- Ties a moulded nylon body shell to a steel frame, one in each corner.
- The shell's inner wall is flat and vertical here. The frame rail, 25.4 mm wide, passes below with its top face level.
- An M6 bolt comes up through the rail's middle, 19.7 mm from the wall, and reaches 14.8 mm above the rail. Until it is tightened, it has 3.7 mm of play each way in the rail.
- No fastener may show on the outside of the shell.
- If someone lifts the 93 kg robot by its shell, each corner carries 228 N.
- The mouldings vary by a few millimetres, so the block's place on the wall is settled at assembly.
- Quantity: 48 a year.

A screw through the wall would show, so the block is bonded to it while it is bolted to the frame. Until the bolt is tight and the glue sets, the block can slide along the wall, and the bolt's 3.7 mm of play lets it lie close against a wall that stands too near or too far. So the moulding's error is taken up and the glue stays thin. The load hangs 19.7 mm from the wall: 228 N gives 0.35 MPa of shear on a 25.4 × 25.4 mm face, and 4.5 N m of peel makes about 1.6 MPa at its edge. That is modest for a structural adhesive.

Aluminium square bar needs only sawing to 30 mm, one drilled hole and an M6 thread. The thread runs right through, and the bolt engages it over 14.8 mm, more than two diameters. The hole stands off centre, 19.7 mm from the bonded end, which leaves 7.3 mm of metal beyond the thread.

CAD program (CadQuery, mm):

```python
"""Mounting block. Bonded inside the base shell; its origin is on the bolt."""

import cadquery as cq

SHELL_WALL = 4
BASE_FRONT = -331
TUBE = 25.4
FRAME_FRONT = -320
FRAME_REAR = 311
END_RAILS = (FRAME_FRONT + TUBE / 2, FRAME_REAR - TUBE / 2)
BLOCK_L = 30

reach = END_RAILS[0] - BASE_FRONT - SHELL_WALL
block = (
    cq.Workplane("XY", origin=(0, -reach, 0))
    .box(TUBE, BLOCK_L, TUBE, centered=(True, False, False))
    .faces(">Z")
    .workplane(origin=(0, 0, TUBE))
    .hole(6)
)

result = block
```
